This shell covers the cabin side of a pod's rear hump and forms the place where the rider sits. Take distances rearward from the pod's middle and heights from the ground. Two steel bars, tops at 97 mm, cross at 390 and 484 mm and carry a separate cushion by four M6 screws, 68 mm either side of the centreline; a 100 kg rider's weight passes through the spacers on those screws. A pad 194 mm wide and 276 mm tall, its middle 320 mm up, is glued to the shell's back and takes the push of a rider who leans on it. At each side, 424 mm out, the shell is bonded to a 3 mm steel rib whose edge rises at 357 mm and curves at radius 256 about a point 613 mm back and 250 mm up. Behind are a battery at 596 mm, 364 mm high, and steel towers from 556 mm, 336 mm apart. Splash plates line the towers from 506 mm, 332 mm apart and up to 345 mm high. The left wheel lift's base plate starts at 483 mm, 174 mm out, and is 190 to 292 mm high there. A steel channel crosses under the shell's top from 602 mm, its upper edge 502 mm high. Two 25 mm tubes (640 mm back, 383 out) and two 3 mm plates (from 708 mm, 175 out) rise through the top. One is needed; expect a 30 K temperature swing.

The rider must sit low, yet the sides have to follow the ribs. So the hump's profile blends into a bucket in the middle: full depth over 220 mm, running out to the plain hump 250 mm from the centreline. One vacuum-formed ABS shell does both, with a 3 mm wall and a 3 mm gap to the ribs for a soft bead. The wall can't come out even: the skin has about 1.4 times the area of the flat sheet it is drawn from, so 3 mm sheet would leave about 2 mm. Start from 5 mm sheet, which averages about 3.5 mm, on a tool that shapes the underside, so that the gaps behind it hold. The plain sides stretch least, 671 mm of profile from 556 mm of sheet, and stay about 4 mm thick. They then stand 1 mm proud, so the printed panels that stand on them, drawn 0.5 mm clear, must lose 1 mm at their feet.

The ledge lies flat on the two bars. Spacers clamp it there round four 9 mm holes, so the rider's weight squeezes the plastic but doesn't bend it. The bucket's back leans about 4 degrees and stays clear of the battery. A rider who leans on the pad does bend it: 250 N bows it by about 8 mm of the 28 mm there, taken as a 3 mm wall 250 mm wide, held fast along both sides, with a modulus of 2200 MPa. The bucket is drawn deepest, and a thinner back bows more: about 14 mm at 2.5 mm, and 27 mm, nearly to the battery, at 2 mm. So measure the wall there before the pad goes on, and use no shell with less than 2.5 mm. The bucket narrows toward the top, where the towers stand close. Its left flank passes the lift's base plate by about 3 mm, and its upper bend the steel channel by as much.

Pulled square to a plane tilted 48.8 degrees, ledge and back both release from the tool. Four slots, open at the upper edge, let the shell pass the tubes and plates.

CAD program (CadQuery, mm):

```python
"""Seat, drawn on its forming plane. The origin is on the centreline, 351 mm back from the pod's middle and 86 mm above the ground;
x runs across the pod, y down the slope toward the pod's middle, and z square to the plane, up toward the rider."""

import math
import cadquery as cq

TRACK = 870
WHEEL_Y = TRACK / 2
WALL = 3  # printed and formed panels
BOND = 0.1
HUMP_R, HUMP_Z, HUMP_Y = 262, 250, 428  # corner radius, height of its centre, half width
HUMP_IN, HUMP_OUT = 351, 930  # faces toward the floor and toward the end
HUMP_TOP = HUMP_Z + HUMP_R
CONSOLE_LOW, CONSOLE_TILT = 86, 48.8
BODY_Y = 499
FLOOR_Z = 88
PLY_T = 12
MAT_T = 4
DASH_X = 700
CORE = [(640, 478), (640, 545), (705, 672), (335, 1166)]  # foot and corners of the 25 mm tubes (x, z)
CORE_Y = 385
SMALL_TUBE = 25
FRAME_Z = FLOOR_Z - MAT_T - PLY_T  # top of the frame under the seat's bars
BRACE_T = 3
SEAT_BAR_XS = (-390, -484)
PAN_Y = 68
SEAT_Z, SEAT_Y = FRAME_Z + SMALL_TUBE + BOND + WALL, (110, 250)  # the bucket: its ledge, and from where to where it blends into the hump
SEAT = [(HUMP_IN, SEAT_Z), (544, SEAT_Z), (576, HUMP_TOP)]  # corners of its profile (x, z)
SEAT_RUNS, SEAT_EDGE = (16, 32, 50), 556  # SEAT_EDGE: the shell's width on its forming plane
SEAT_TAPER = 2  # the bucket narrows toward its top, between the two towers
BASE_FACE, BASE_T = -246, 15
BASE_BACK = BASE_FACE - BASE_T
BRACE_Y = WHEEL_Y + BASE_BACK  # the tower's outer face
BRACE_MID = BRACE_Y + BRACE_T / 2


def eased(points, runs):
    """Edges along a polygon whose corners are eased over the given run."""
    edges, last = [], points[0]
    for before, corner, after, run in zip(points, points[1:], points[2:], runs):
        a, b = corner + (before - corner).normalized() * run, corner + (after - corner).normalized() * run
        edges += [cq.Edge.makeLine(last, a), cq.Edge.makeBezier([a, corner, b])]
        last = b
    return edges + [cq.Edge.makeLine(last, points[-1])]


def hump_profile(start):
    """From the upright inner face over the top, in (x, z)."""
    x, end, q = HUMP_IN, HUMP_OUT - HUMP_R - 5, HUMP_R * math.sqrt(0.5)
    return (
        cq.Workplane("XY")
        .moveTo(x, start)
        .lineTo(x, HUMP_Z)
        .threePointArc((x + HUMP_R - q, HUMP_Z + q), (x + HUMP_R, HUMP_TOP))
        .lineTo(end, HUMP_TOP)
        .wire()
        .val()
    )


def seat_pairs(count=72, face=50):
    """Points of the plain hump, each with its point in the seat's bucket, whose whole ledge grows out of a short length of the hump's face."""
    plain = hump_profile(SEAT_Z - face)
    corners = [plain.positionAt(0), *(cq.Vector(*p) for p in SEAT), plain.positionAt(1)]
    middle = cq.Wire.assembleEdges(eased(corners, SEAT_RUNS))
    length, plain_length = middle.Length(), plain.Length()
    marks = [(0, 0), (face + 10, face), (face + SEAT[1][0] - HUMP_IN + 20, face + 60), (length, plain_length)]

    def on_plain(s):
        (s0, d0), (s1, d1) = next(pair for pair in zip(marks, marks[1:]) if s <= pair[1][0] + 1e-6)
        return plain.positionAt(min((d0 + (d1 - d0) * (s - s0) / (s1 - s0)) / plain_length, 1))

    return [(on_plain(length * k / count), middle.positionAt(k / count)) for k in range(count + 1)]


def seat_hump(less=0, low=0, past=0):
    """The hump, blended from its plain profile at both ends into the bucket in the middle."""
    pairs, (y0, y1), steps = seat_pairs(), SEAT_Y, 10

    def narrow(p):
        return 1 + SEAT_TAPER * max(p.y - HUMP_Z, 0) / HUMP_R

    def blend(t):
        share = t * t * (3 - 2 * t)
        level = 1 - (1 - share) ** 4  # the ledge is level before the bucket is deep
        return [cq.Vector(a.x + (b.x - a.x) * share ** narrow(b), a.y + (b.y - a.y) * level ** narrow(b), 0) for a, b in pairs]

    sections, q = [], (HUMP_R - less) * math.sqrt(0.5)
    centre = HUMP_OUT - HUMP_R
    for k in range(steps + 1):
        t = k / steps
        y, points = y1 + (y0 - y1) * t, blend(t)
        ways = [cq.Vector(0, 1, 0), *((c - a).normalized() for a, c in zip(points, points[2:])), cq.Vector(1, 0, 0)]
        lean = [(b - a).cross(w).z / (0.02 * (y1 - y0)) for a, b, w in zip(blend(t - 0.01), blend(t + 0.01), ways)]
        points = [p + w.cross(cq.Vector(0, 0, 1)) * (less * math.hypot(1, s)) for p, w, s in zip(points, ways, lean)]
        ends = [ways[i] * (points[i] - points[near]).Length for i, near in ((0, 1), (-1, -2))]
        section = (
            cq.Workplane("XZ", origin=(0, y, 0))
            .moveTo(points[0].x, low)
            .lineTo(points[0].x, points[0].y)
            .spline(
                [(p.x, p.y) for p in points],
                tangents=[(e.x, e.y) for e in ends],
                parameters=list(range(len(points))),
                scale=False,
            )
            .lineTo(centre, HUMP_TOP - less)
            .threePointArc((centre + q, HUMP_Z + q), (HUMP_OUT - less, HUMP_Z))
            .lineTo(HUMP_OUT - less, low)
            .close()
        )
        sections.append(section.val())

    flank = cq.Solid.makeLoft(sections)
    shoulder = cq.Solid.extrudeLinear(sections[0], [], cq.Vector(0, HUMP_Y + past - y1, 0))
    middle = cq.Solid.extrudeLinear(sections[-1], [], cq.Vector(0, -2 * y0, 0))
    return middle.fuse(flank, shoulder, flank.mirror("XZ"), shoulder.mirror("XZ"), glue=True)


CONSOLE_PLANE = cq.Plane(
    origin=(HUMP_IN, 0, CONSOLE_LOW),
    xDir=(0, 1, 0),
    normal=(-math.sin(math.radians(CONSOLE_TILT)), 0, math.cos(math.radians(CONSOLE_TILT))),
)
SHELL_SLOTS = [(side * y, end, width) for y, end, width in ((CORE_Y - 3, CORE[0][0] - 34, 40), (BRACE_MID, DASH_X - 2, 24)) for side in (1, -1)]
PAN_SCREWS = [(x, y) for x in SEAT_BAR_XS for y in (PAN_Y, -PAN_Y)]
BUCKET_DEPTH = 145  # below the forming plane


def seat_holes():
    """The cushion's screws, drilled right through the ledge."""
    return (
        cq.Workplane("XY", origin=(0, 0, SEAT_Z))
        .pushPoints([(-x, y) for x, y in PAN_SCREWS])
        .circle(9 / 2)
        .extrude(WALL + 1, both=True)
        .val()
    )


def make_seat():
    """Drawn on its forming plane."""
    flat = cq.Location(CONSOLE_PLANE).inverse
    outside, room = seat_hump(), seat_hump(WALL, -10, 5)
    slab = cq.Workplane("XY", origin=(-BODY_Y, -SEAT_EDGE, -BUCKET_DEPTH)).box(
        2 * BODY_Y, SEAT_EDGE, BUCKET_DEPTH + HUMP_R, centered=False
    )
    piece = (
        cq.Workplane(obj=outside.moved(flat))
        .cut(cq.Workplane(obj=room.moved(flat)))
        .intersect(slab)
        .cut(cq.Workplane(obj=seat_holes().moved(flat)))
    )
    for y, end, width in SHELL_SLOTS:
        slot_end = CONSOLE_PLANE.toLocalCoords(cq.Vector(end, 0, HUMP_TOP)).y
        slot = cq.Workplane("XY").center(y, slot_end - 75).slot2D(150, width, 90).extrude(2 * HUMP_R, both=True)
        piece = piece.cut(slot)
    return piece


result = make_seat()
```
